Please design the fixed tube that takes the cables up through a robot's turning base joint and keeps gear grease away from them. We need 200 a year.

Heights are from the face where the joint's fixed hub sits on the base. Below that face the base has a recess 90 mm across and 5 deep, with a 62 mm hole in its floor. The hub covers the recess; sealant closes that joint. Going up, the hub's bore is 65.2 up to 49 mm, then a turning gear has a bore of 68 up to 117. A shaft seal for a 65 mm shaft sits from 119 to 127 and turns round the tube at up to 195°/s. Above it the turret's hole is 70 across and ends at 133.

A bought polymer bush, 55 outside and 48 long, is pressed into the top. Its flange is 63 across and 2 thick.

The tube stands still while a seal turns round it, so its outside is the seal's track. At 195°/s the lip slides at 3.4 rad/s × 32.5 mm = 0.11 m/s. I accept unhardened C45 for that, which a lip wears less than aluminium. A plain turned surface won't do: its feed marks are a fine thread, which carries grease past the lip in one direction of turning and wears the lip. The tube is turned from both ends. Then the outside must be polished from 117 mm up to the top, to Ra 0.2 to 0.8 and with no spiral marks left, before the tube is blackened.

The outside is 65 for the seal and clears the turning gear by 1.5 mm all round. The bore is 55 for the bush, which leaves a 5 mm wall. A flange 5 thick and 89.96 across fills the recess, so the hub traps it and no screws are needed.

The tube ends 132 above the face. The bush's flange then stands 1 mm above the turret's rim, and the cables lean on polymer before they meet a cast edge. The lower mouth has a 1.5 mm chamfer where cables enter. A 1 mm chamfer on the top outer edge leads the seal on.

CAD program (OpenSCAD, mm):

```openscad
// Cable tube.

$fn = 180;

LEAD_IN = 0.5;
SLIP = 0.04;
CARRIER_Z = 236;
TUBE_D = 65;
TUBE_BORE = 55;
TUBE_FLANGE = 90;
TUBE_TOP = 368;

length = TUBE_TOP - CARRIER_Z;
flange_d = TUBE_FLANGE - SLIP;

module half_section() {
    bore_r = TUBE_BORE / 2;
    flange_r = flange_d / 2;
    tube_r = TUBE_D / 2;

    polygon([
        [bore_r, -3.5], [bore_r + 1.5, -5],
        [flange_r - LEAD_IN, -5], [flange_r, -5 + LEAD_IN],
        [flange_r, 0],
        [tube_r, 0],
        [tube_r, length - 1], [tube_r - 1, length],
        [bore_r + 0.8, length], [bore_r, length - 0.8]
    ]);
}

rotate_extrude() half_section();
```
